- Job: seals a square steel plate over a service hole in the floor of a robot arm's turret.
- Datum: the centre of the hole.
- Hole: 68.6 mm diameter at the seat. A screwdriver reaches down through it when the plate and seal are off.
- Plate: 75 × 75 mm, corner radius 7 mm, in a recess 78 mm square.
- Screws: four M4 at x = ±30, y = ±30, each with a metal spacer 9 mm outside and 2 mm thick that sets the gap. Their threads go right through the 7 mm of metal under the seat, so they go in with a sealing threadlocker.
- Water and coolant can stand in the recess, so IP67 matters here.
- Quantity: 400 a year.

Water can pool on this joint, so I want foam with closed cells, which doesn't wick. It is 3 mm thick and the spacers stop it at 2 mm. It is die cut, since it is flat and has only plain holes.

A large round hole in a small square plate leaves little land. With the outside at 74.4 mm square and the opening at 68 mm, the foam is 3.2 mm wide at the middle of each side, with 2.9 mm of it on the casting. That is the weak place, and it is why the opening isn't made any larger than the hole.

The corners have more room. The 9 mm screw holes hold their spacers snugly, with 3.9 mm of foam toward the opening and 2.7 mm to the outside edge. The foam can't stop water that runs down past a screw's head and along its thread; the threadlocker does that. The outline sits 0.3 mm inside the plate's.

The model, in build123d:

```python
"""Hatch gasket."""

import math
from collections import namedtuple
from build123d import *

GASKET = 3
LAND = 0.8
CLEARANCE = {3: 3.4, 4: 4.5, 5: 5.5, 6: 6.6, 8: 9, 10: 11}


def polar(radius, angle, x=0, y=0):
    return x + radius * math.cos(math.radians(angle)), y + radius * math.sin(math.radians(angle))


def corners(x, y):
    return [(x, y), (-x, y), (-x, -y), (x, -y)]


def rounded(x0, x1, y0, y1, r):
    """A rectangle's corner arcs. Outlines are lists of arcs (x, y, radius), anticlockwise, joined by tangents; a hollow arc has a negative radius."""
    return [(x1 - r, y0 + r, r), (x1 - r, y1 - r, r), (x0 + r, y1 - r, r), (x0 + r, y0 + r, r)]


def centred(width, height, r):
    return rounded(-width / 2, width / 2, -height / 2, height / 2, r)


HATCH_D = 68
HATCH_SHAPE = centred(75, 75, 7)
HATCH_SCREWS = corners(30, 30)
Cover = namedtuple("Cover", "rim height lean edge screws size seat slope panel notches ends", defaults=(None, None, (), ()))


def outline(arcs, grow=0):
    """The wire round a list of arcs, grown all round."""
    turns = [math.atan2(b[1] - a[1], b[0] - a[0]) - math.acos((a[2] - b[2]) / math.dist(a[:2], b[:2])) for a, b in zip(arcs, arcs[1:] + arcs[:1])]
    bows = []
    for (x, y, r), first, last in zip(arcs, turns[-1:] + turns, turns):
        sweep = (last - first) % math.tau - math.tau * (r < 0)
        bows.append([polar(r + grow, math.degrees(first + sweep * part), x, y) for part in (0, 0.5, 1)])
    return Wire([edge for a, b in zip(bows, bows[1:] + bows[:1]) for edge in (Edge.make_three_point_arc(*a), Edge.make_line(a[2], b[0]))])


def area(arcs, grow=0):
    return Face(outline(arcs, grow))


def land_radius(cover):
    return CLEARANCE[cover.size] / 2 + LAND


SEAM_WASHER = (4.3, 9)  # under the flat plates, which have no lands, one sits tight in each hole of the gasket
cover = Cover(HATCH_SHAPE, 0, 0, 0, HATCH_SCREWS, 4, 0)
rim = None
opening = Face(Wire.make_circle(HATCH_D / 2))
web = 5

bore = land_radius(cover) + 0.1 if cover.height else SEAM_WASHER[1] / 2
eye = bore + GASKET
with BuildSketch() as hole:
    add(opening or area(cover.rim, -web))
    with Locations(*cover.screws):
        Circle(eye, mode=Mode.SUBTRACT)
    nooks = [v for v in hole.vertices() if any(math.dist((v.X, v.Y), screw) < eye + 0.01 for screw in cover.screws)]
    if nooks:
        fillet(nooks, 0.5)
with BuildPart() as piece:
    with BuildSketch():
        add(rim or area(cover.rim, -0.3))
        add(hole.sketch, mode=Mode.SUBTRACT)
        with Locations(*cover.screws):
            Circle(bore, mode=Mode.SUBTRACT)
    extrude(amount=GASKET)

result = piece.part
```
